Design the base of a floor-standing 100 kg robot arm; 150 a year, indoors. Datum: turning axis at floor level, x forward, mm.
- Floor: M20 anchors (±291,±212), (±223,±279); 12 dowels (238,−226), (−238,226).
- Greased reducer: 260 spigot seated at z=114, nine M16 on radius 102 (0/120/240°, each ±25°), 12 dowel at −60°. Its case turns above z=123; a lug sweeps radius 236 above z=159.
- Cables, 47 bundle, rise on the axis.
- Stop block 40x146: x=−217, z=84, M16 at y=±56; 100 kN along y, 100 higher.
- Lifting feet 170x50: z=37, outer edge y=±280, M16 at x=±22/±66, y=±252. Each is welded to a fork pocket, 300 long and 90 high, that stands outside y=±280 from z=37 up and leans on the base there.
- Connector plate 284x150: x=−314, z=77, M5 at ±134/±45, ±67.
- Cable frames 114x48, ways 88x38: x=−232, y=±62, z=45, M4 at ±51.5, ±16.
- Earth M6: x=−262, y=−20, z=97.
- Zeroing pin 6: front, z=104.
- Tilting 14,000 N m.

Feet, cable room, connector box and reducer seat in one piece suit a casting. At 150 a year I choose ductile iron, sand-cast over one core.

The foot is 690 x 636 and 30 thick, with cut corners. The tilting moment puts about 10 kN on the worst anchor. A cone rises from it to the spigot and ends at z=120, 3 mm under the turning case.

Under the spigot the roof is 30 mm thick. The M16 holes are deeper than that, so bosses hang 14 mm below the roof. They leave about 7 mm of iron under each drilled hole and keep the reducer's grease out of the cable room.

The stop block's foot lies between two cast shoulders, about 23 wide once milled and 16 high. They take the 100 kN, so its two screws are not sheared.

Each lifting foot sits in an open bay, where a driver reaches its bolts from above. A wall with two ways separates the connector box from the cable room and carries the frames.

The part in build123d (millimetres):

```python
"""Base."""

import math
from collections import namedtuple
from functools import cache
from build123d import *
from build123d.topology import topo_explore_connected_faces

DRAFT = 2  # on all patterns
STOCK = 3  # on cast faces that are machined
LEAD = 0.8  # lead-in of pilots and seats
CUTTER_R = 11  # corners of milled pads
Thread = namedtuple("Thread", "pitch core clear head key")
METRIC = {3: Thread(0.5, 2.5, 3.4, 5.5, 2.5), 4: Thread(0.7, 3.3, 4.5, 7, 3), 5: Thread(0.8, 4.2, 5.5, 8.5, 4), 6: Thread(1, 5, 6.6, 10, 5), 8: Thread(1.25, 6.8, 9, 13, 6),
          10: Thread(1.5, 8.5, 11, 16, 8), 12: Thread(1.75, 10.2, 13.5, 18, 10), 16: Thread(2, 14, 17.5, 24, 14)}


def polar(r, *angles):
    return [(r * math.cos(math.radians(a)), r * math.sin(math.radians(a))) for a in angles]


def spaced(count, first=0.0):
    return [first + k * 360 / count for k in range(count)]


def triple(first, *spread):
    """Three groups of angles, between the cranks of a reducer."""
    return [a + s for a in spaced(3, first) for s in spread]


def mirrored(*points):
    """Each point in all four quarters."""
    return [(sx * x, sy * y) for x, y in points for sx in (1, -1) for sy in (1, -1)]


def around(places, points):
    return [(x + u, y + v) for x, y in places for u, v in points]


def facing(way, level, u=0, v=0):
    """The plane that looks along +x, -x, +y, -y, +z or -z at that coordinate; u and v are the other two, in the order x, y, z."""
    k, sign = "xyz".index(way[1]), 1 if way[0] == "+" else -1
    origin = [u, v]
    origin.insert(k, level)
    return Plane(origin, x_dir=(0, 1, 0) if k == 0 else (1, 0, 0), z_dir=[sign * (i == k) for i in range(3)])


def radial(plane, r, angle, z=0):
    """The plane that looks outward at r from the given one's axis; its x runs round that axis."""
    return Plane(plane.location * Rot(0, 0, angle) * facing("+x", r, 0, z).location)


def flipped(points):
    """The same points as seen from behind."""
    return [(x, -y) for x, y in points]


Reducer = namedtuple("Reducer", "pilot pilot_l flange flange_t nose nose_l carrier out_d out_z bore race discs cord ring_r case out case_pin out_pin pin ratio kg rated peak tilt rollers", defaults=(False,))
REDUCER_1 = Reducer(300, 25, 378, 77, 378, 77, 260, 260, 86, 76, 24, 30, 3, 72, (polar(168, 45, 90, 135, 180, 225, 310), 16), [(polar(102, *triple(0, -25, 0, 25)), 16)],
                    polar(168, 157.5), polar(102, 60), 12, 41, 68, 2550, 6370, 14700, rollers=True)
CARRIER_TAPS = 28
PIN_L, PIN_GRIP = {12: 30, 10: 24, 8: 20, 6: 16}, 0.02  # ISO 2338 dowels, half in each part; the hole that holds one is so much under size
FOOT_X, FOOT_Y, FOOT_T, FOOT_CORNER = 345, 318, 30, 60
ANCHORS, ANCHOR_D, ANCHOR_SPOT = mirrored((291, 212), (223, 279)), 22, 42  # for M20
FOOT_PINS, FOOT_PIN_D = [(238, -226), (-238, 226)], 12
CONE_FOOT_R, CONE_TOP_R, BASE_H, BASE_WALL, BASE_ROOF = 234, 191, 120, 14, 36
RIB_ANGLES, RIB_T, RIB_TIP = (26, -26), 18, 348
OUTRIGGER_X, OUTRIGGER_Y, OUTRIGGER_H, OUTRIGGER_EDGE = 136, 280, 114, 7
BAY_L, BAY_Y = 204, 216  # the bay in each outrigger, which is open toward the fork pocket
BOX_BACK, BOX_FRONT, BOX_Y, BOX_H = -314, -242, 150, 198  # connector box
BOX_WINDOW, BOX_WINDOW_Z, FOOT_NOTCH = (250, 118), 77, 176  # the foot is cut back for the plugs of the cabinet's cables
BOX_STEP_X, BOX_STEP_Y, BOX_STEP_Z = -260, 100, 174  # over the stop block
PARTITION_X = -232
ENTRY_WAY = (88, 38)
ENTRY_SIZE = (114, 48)
TUNNEL_Y, TUNNEL_ROOM = 136, 65  # from the box to the room under the cone
BASE_BORE = 120
FORK_H = 90
FORK_Z = 82
FORK_SEAT = (196, 70)
FORK_BOLTS = [(x, -28) for x in (-66, -22, 22, 66)]
STOP_X = -217
STOP_Z = 84
STOP_T = 40
STOP_PLAY = 0.5
STOP_FOOT = (146, 28)
STOP_SCREWS, STOP_SHOULDER = [(0, -56), (0, 56)], (26, 16)  # width and height
PLATE_SCREWS = mirrored((134, 67), (45, 67))
SOCKET_SCREWS = mirrored((51.5, 16))
SOCKETS = [(-62, 32), (62, 32)]  # power and brakes, encoders
BASE_EARTH_AT = (-20, -20)
BASE_EARTH_DEEP = 52
SKIRT_Z = 200
GAUGE_D, GAUGE_L = 6, 7
BASE_GAUGE_Z = 104
Recess = namedtuple("Recess", "label plane d depth over bare island fit at lead", defaults=(0, 0, 0, 0, False, (0, 0), LEAD))
Pad = namedtuple("Pad", "label plane size depth over at", defaults=(0, 0, (0, 0)))
Holes = namedtuple("Holes", "label plane points d depth kind over pitch", defaults=("drill", 0, 0))  # kind: drill, tap, ream or flat


def outline(*points):
    """A polygon; a third number rounds that corner."""
    with BuildSketch() as shape:
        Polygon(*[p[:2] for p in points], align=None)
        for x, y, *radius in points:
            if radius:
                fillet(shape.vertices().sort_by_distance((x, y, 0))[0], radius[0])
    return shape.sketch if shape.face().normal_at().Z > 0 else Sketch([-shape.face()])


def turned(*profile):
    """The solid that a profile of (r, z) sweeps about z."""
    with BuildPart() as body:
        revolve(Plane.XZ * outline(*profile), Axis.Z)
    return body.part


def drafted(sketch, plane, amount, taper=DRAFT, edge=0):
    """A sketch drawn out of its plane with draft; edge rounds its far end."""
    with BuildPart() as body:
        extrude(plane * sketch, abs(amount), dir=plane.z_dir * math.copysign(1, amount), taper=taper)
        if edge:
            fillet(body.faces().sort_by(Axis(plane.origin, plane.z_dir * amount))[-1].edges(), edge)
    return body.part


def blend(radius, *bodies):
    """Adds bodies to the part that is being built, and rounds the inside corners that they make with it."""
    def is_inside_corner(edge):
        sides = [Face(face).normal_at(edge @ 0.5) for face in topo_explore_connected_faces(edge, whole)]
        return len(sides) == 2 and sides[0].get_angle(sides[1]) > 25 and whole.is_inside(edge @ 0.5 + (sides[0] - sides[1]).normalized() * 0.2)
    add(list(bodies))
    whole = solid()
    fillet([edge for edge in edges(Select.NEW) if is_inside_corner(edge)], radius)


def round_corners(radius, *points):
    """Rounds the edge of the part that lies nearest to each point."""
    for point in points:
        fillet(min(edges(), key=lambda edge: (edge @ 0.5 - Vector(point)).length), radius)


def tap_drill(holes):
    """Diameter and depth of the hole that is drilled before the tap or the reamer."""
    if holes.kind == "ream":
        return round(holes.d) - 0.2, holes.depth + 0.5
    pitch = holes.pitch or METRIC[holes.d].pitch
    return math.ceil(10 * (holes.d - pitch) - 0.1) / 10 if holes.pitch else METRIC[holes.d].core, holes.depth + 2.5 * pitch


def cutter(cut):
    """What one recess, pad or hole takes away, about its own middle."""
    if isinstance(cut, Pad):
        with BuildPart() as pad:
            with BuildSketch(Plane.XY.offset(-cut.depth)):
                RectangleRounded(*cut.size, CUTTER_R)
            extrude(amount=cut.depth + cut.over)
        return pad.part
    r = cut.d / 2
    if isinstance(cut, Recess):
        mouth = [(r, -cut.lead), (r + cut.lead, 0)] if cut.fit and cut.lead else [(r, cut.over)]
        return turned((cut.island / 2, -cut.depth), (r, -cut.depth), *mouth, (cut.island / 2, mouth[-1][1]))
    wall, (d, depth) = [(0, cut.over), (r, cut.over), (r, -cut.depth)], tap_drill(cut) if cut.kind in ("tap", "ream") else (cut.d, cut.depth)
    if d < cut.d:
        wall += [(d / 2, -cut.depth), (d / 2, -depth)]
    return turned(*wall, (0, -depth - (0 if cut.kind == "flat" else 0.3 * d)))


def machine(*cuts):
    """Takes the cuts out of the part that is being built."""
    tools = [cut.plane.location * Pos(*p) * tool for cut in cuts for tool in [cutter(cut)] for p in (cut.points if isinstance(cut, Holes) else [cut.at])]
    if tools:
        add(tools, mode=Mode.SUBTRACT)


def gauge_hole(seat):
    return Holes("hole for the mastering gauge", seat, [(0, 0)], GAUGE_D, GAUGE_L, "ream", 2)


BASE_TOP, BASE_UNDER, BOX_FACE = facing("+z", BASE_H), facing("-z", 0), facing("-x", BOX_BACK, 0, BOX_WINDOW_Z)
CARRIER_1_SEAT = BASE_TOP.offset(SKIRT_Z - REDUCER_1.out_z - BASE_H)
STOP_SEAT, EARTH_SEAT, ENTRY_SEAT = facing("+z", STOP_Z, STOP_X, 0), BOX_FACE.offset(-BASE_EARTH_DEEP), BOX_FACE.offset(BOX_BACK - PARTITION_X)
EARTH_PAD_AT = (BASE_EARTH_AT[0] - 10, BASE_EARTH_AT[1])
FORK_SEATS = [facing("+y", OUTRIGGER_Y, 0, FORK_Z), facing("-y", -OUTRIGGER_Y, 0, FORK_Z)]
FORK_FLOORS = [Plane(Rot(0, 0, turn) * Pos(0, OUTRIGGER_Y, FORK_Z - FORK_H / 2)) for turn in (0, 180)]  # under the edge where foot and pocket meet
BASE_FOOT_CUTS = [[Pad("foot", BASE_UNDER, (2 * FOOT_X + 16, FOOT_Y + 16), over=STOCK, at=(0, side * FOOT_Y / 2))] for side in (1, -1)]
BASE_TOP_CUTS = [Recess("top face", BASE_TOP, 2 * CONE_TOP_R + 4, over=STOCK, bare=BASE_BORE - 10),
                 Recess("pilot of carrier 1", BASE_TOP, REDUCER_1.out_d, BASE_H - CARRIER_1_SEAT.origin.Z, bare=BASE_BORE - 10, fit=True),
                 Holes("carrier screws 1", CARRIER_1_SEAT, flipped(REDUCER_1.out[0][0]), 16, CARRIER_TAPS, "tap"),
                 Holes("carrier dowel 1", CARRIER_1_SEAT, flipped(REDUCER_1.out_pin), REDUCER_1.pin - PIN_GRIP, PIN_L[REDUCER_1.pin] / 2, "ream"),
                 Pad("seat of the stop block", STOP_SEAT, (STOP_T + 4, STOP_FOOT[0] + STOP_PLAY), over=BASE_H - STOP_Z - 4),
                 Holes("screws of the stop block", STOP_SEAT, STOP_SCREWS, 16, STOP_Z - TUNNEL_ROOM + 5, "tap")]
BASE_ANCHOR_CUTS = [[Holes("spot faces of the anchors", facing("+z", FOOT_T), [p for p in ANCHORS if p[1] * side > 0], ANCHOR_SPOT, 2, "flat"),
                     Holes("anchor holes", facing("+z", FOOT_T), [p for p in ANCHORS if p[1] * side > 0], ANCHOR_D, FOOT_T + 1),
                     Holes("dowel of the foot", facing("+z", FOOT_T), [p for p in FOOT_PINS if p[1] * side > 0], FOOT_PIN_D, FOOT_T + 1, "ream")] for side in (1, -1)]
BASE_FORK_CUTS = [[Pad("face for the fork pocket", seat, (2 * OUTRIGGER_X + 50, FORK_H + 6), over=STOCK + 3), Pad("seat of the fork foot", floor, FORK_SEAT, over=STOCK + 3, at=(0, 12 - FORK_SEAT[1] / 2)),
                   Holes("bolts of the fork foot", floor, FORK_BOLTS, 16, 23, "tap")] for seat, floor in zip(FORK_SEATS, FORK_FLOORS)]
BASE_BOX_CUTS = [Pad("face for the connector plate", Plane((BOX_BACK, 0, BOX_H / 2), x_dir=(0, 0, 1), z_dir=(-1, 0, 0)), (BOX_H + 30, 2 * BOX_Y + 24), over=STOCK + 9),
                 Holes("screws of the connector plate", BOX_FACE, PLATE_SCREWS, 5, 11, "tap"),
                 Pad("pad for the earth lug", EARTH_SEAT, (48, 26), over=STOCK, at=EARTH_PAD_AT), Holes("earth screw", EARTH_SEAT, [BASE_EARTH_AT], 6, 11, "tap"),
                 Pad("face for the cable entry frames", ENTRY_SEAT, (2 * SOCKETS[1][0] + ENTRY_SIZE[0] + 10, ENTRY_SIZE[1] + 4), over=STOCK, at=(0, SOCKETS[1][1]))]
CONE_LEAN = (CONE_FOOT_R - CONE_TOP_R - 1) / (BASE_H - 4 - FOOT_T)
BASE_GAUGE = radial(Plane.XY, CONE_FOOT_R - CONE_LEAN * (BASE_GAUGE_Z - FOOT_T), 0, BASE_GAUGE_Z)
BASE_HOLES = [Holes("screws of the cable entry frames", ENTRY_SEAT, around(SOCKETS, SOCKET_SCREWS), 4, 8, "tap"), gauge_hole(BASE_GAUGE)]


def box_step(wall=0):
    """What the box's top front edge lacks; with a wall, what its room lacks."""
    x, y, z = BOX_STEP_X - wall, BOX_STEP_Y + wall, BOX_STEP_Z - wall
    return drafted(outline((x, -y, 8), (BOX_FRONT + 20, -y), (BOX_FRONT + 20, y), (x, y, 8)), facing("+z", BOX_H + 1), z - BOX_H - 1, edge=4)


@cache
def base_pattern():
    parting, lean = Plane.XY.offset(-STOCK), math.tan(math.radians(DRAFT))
    side = [(FOOT_X, FOOT_Y - FOOT_CORNER), (FOOT_X - FOOT_CORNER, FOOT_Y), (OUTRIGGER_X + 10, FOOT_Y), (OUTRIGGER_X + 10, OUTRIGGER_Y - 6)]
    half = side + [(-x, y) for x, y in side[::-1]]
    notch = [(-FOOT_X, FOOT_NOTCH), (BOX_BACK + 6, FOOT_NOTCH), (BOX_BACK + 6, -FOOT_NOTCH), (-FOOT_X, -FOOT_NOTCH)]
    with BuildPart() as base:
        add(drafted(outline(*[(x, y, 4) for x, y in half + notch + [(-x, -y) for x, y in half]]), parting, FOOT_T + STOCK, edge=3))
        blend(6, turned((0, 0), (CONE_FOOT_R + CONE_LEAN * FOOT_T, 0), (CONE_TOP_R + 1, BASE_H - 4), (CONE_TOP_R, BASE_H + STOCK), (0, BASE_H + STOCK)))
        blend(3, drafted(outline(*[(x, y, 12) for x, y in ((OUTRIGGER_X + 3, OUTRIGGER_Y + 6), (-OUTRIGGER_X - 3, OUTRIGGER_Y + 6), (-OUTRIGGER_X - 3, -OUTRIGGER_Y - 6), (OUTRIGGER_X + 3, -OUTRIGGER_Y - 6))]), parting, OUTRIGGER_H + STOCK, edge=OUTRIGGER_EDGE))
        back = BOX_BACK - STOCK - BOX_H * lean - 1.5
        blend(4, drafted(outline((back, -BOX_Y - 6, 12), (BOX_FRONT + 4, -BOX_Y - 6, 12), (BOX_FRONT + 4, BOX_Y + 6, 12), (back, BOX_Y + 6, 12)), parting, BOX_H + STOCK, edge=4))
        add(box_step(), mode=Mode.SUBTRACT)
        blend(6, drafted(outline((BOX_FRONT - 20, -TUNNEL_Y), (-120, -TUNNEL_Y), (-120, TUNNEL_Y), (BOX_FRONT - 20, TUNNEL_Y)), parting, STOP_Z + 2 * STOCK, edge=4))  # cable tunnel
        inner, (wide, high) = STOP_FOOT[0] / 2 - STOCK, STOP_SHOULDER
        shoulder = outline((BOX_FRONT - 8, 0), (-150, 0), (-150, wide), (BOX_FRONT - 8, wide))
        add([drafted(shoulder, facing("+z", STOP_Z, 0, y), high, edge=3) for y in (inner, -inner - wide)])
        with BuildPart(mode=Mode.PRIVATE) as rib:
            extrude(Plane.XZ * outline((CONE_TOP_R - 10, FOOT_T - 8), (RIB_TIP + 14, FOOT_T - 8), (CONE_TOP_R - 10, BASE_H - 2)), RIB_T, both=True)
            add(drafted(outline((100, -RIB_T / 2 - 2), (400, -RIB_T / 2 - 2), (400, RIB_T / 2 + 2), (100, RIB_T / 2 + 2)), Plane.XY, BASE_H + 5), mode=Mode.INTERSECT)
            fillet([e for e in rib.edges() if e.length > 150 and e.center().Z > FOOT_T], 5)
        blend(5, *[Rot(0, 0, angle) * rib.part for angle in RIB_ANGLES])
        window = outline((BAY_L / 2, BAY_Y, 8), (BAY_L / 2, FOOT_Y), (-BAY_L / 2, FOOT_Y), (-BAY_L / 2, BAY_Y, 8))
        hollow = drafted(window, facing("+z", OUTRIGGER_H + 1), FORK_FLOORS[0].origin.Z + STOCK - OUTRIGGER_H - 1, edge=4)
        add([hollow, Rot(0, 0, 180) * hollow], mode=Mode.SUBTRACT)
        round_corners(3, *[(0, side * BAY_Y, OUTRIGGER_H) for side in (1, -1)])  # the rims of the bays
    return base.part


@cache
def base_core():
    """The room under the cone and the tunnel, down into its print; the room of the box hangs on it by the two ways for the cables."""
    under, back, floor = BASE_H - BASE_ROOF, BOX_BACK + BASE_WALL - 1, Plane.XY.offset(BASE_WALL)
    with BuildPart() as core:
        add(turned((0, -40), (CONE_FOOT_R - 23, -40), (CONE_FOOT_R - 20, -STOCK), (CONE_FOOT_R - 21, FOOT_T), (CONE_TOP_R - BASE_WALL, under + 18, 10), (150, under + 18, 6), (132, under, 6), (BASE_BORE / 2, under, 5),
                   (BASE_BORE / 2 - 1, BASE_H + 30), (0, BASE_H + 30)))
        add(drafted(outline((PARTITION_X + BASE_WALL, -BOX_Y + 28, 10), (-110, -BOX_Y + 32), (-110, BOX_Y - 32), (PARTITION_X + BASE_WALL, BOX_Y - 28, 10)), Plane.XY.offset(-40), TUNNEL_ROOM + 40, 1, edge=6))
        with Locations(*flipped(REDUCER_1.out[0][0])):  # bosses keep the holes of the carrier's screws blind
            add(turned((0, under - 14), (15, under - 14, 4), (18, under + 12), (0, under + 12)), mode=Mode.SUBTRACT)
        add(drafted(outline((back, -BOX_Y + 20, 10), (BOX_FRONT - 10, -BOX_Y + 20, 10), (BOX_FRONT - 10, BOX_Y - 20, 10), (back, BOX_Y - 20, 10)), floor, BOX_H - 2 * BASE_WALL, 1, edge=6))
        add(box_step(BASE_WALL), mode=Mode.SUBTRACT)
        with BuildSketch(ENTRY_SEAT.offset(STOCK)):  # the niche for the frames
            with Locations((0, SOCKETS[1][1])):
                RectangleRounded(BOX_WINDOW[0] + 2, ENTRY_SIZE[1] + 8, CUTTER_R)
        extrude(amount=2 * BASE_WALL)
        with BuildSketch(ENTRY_SEAT.offset(STOCK)):
            with Locations(*SOCKETS):
                RectangleRounded(*ENTRY_WAY, 4)
        extrude(amount=-2 * BASE_WALL)
        with BuildSketch(EARTH_SEAT.offset(STOCK)):  # boss of the earth screw
            with Locations(EARTH_PAD_AT):
                SlotOverall(42, 22)
        extrude(amount=-BASE_WALL, mode=Mode.SUBTRACT)
        with BuildSketch(BOX_FACE.offset(0.5)):  # the window opens when its face is milled
            RectangleRounded(*BOX_WINDOW, CUTTER_R)
        extrude(amount=-2 * BASE_WALL)
    return core.part


with BuildPart() as base:
    add(base_pattern())
    add(base_core(), mode=Mode.SUBTRACT)
    for cuts in (*BASE_FOOT_CUTS, BASE_TOP_CUTS, *BASE_ANCHOR_CUTS, *BASE_FORK_CUTS, BASE_BOX_CUTS, BASE_HOLES):
        machine(*cuts)

result = base.part
```
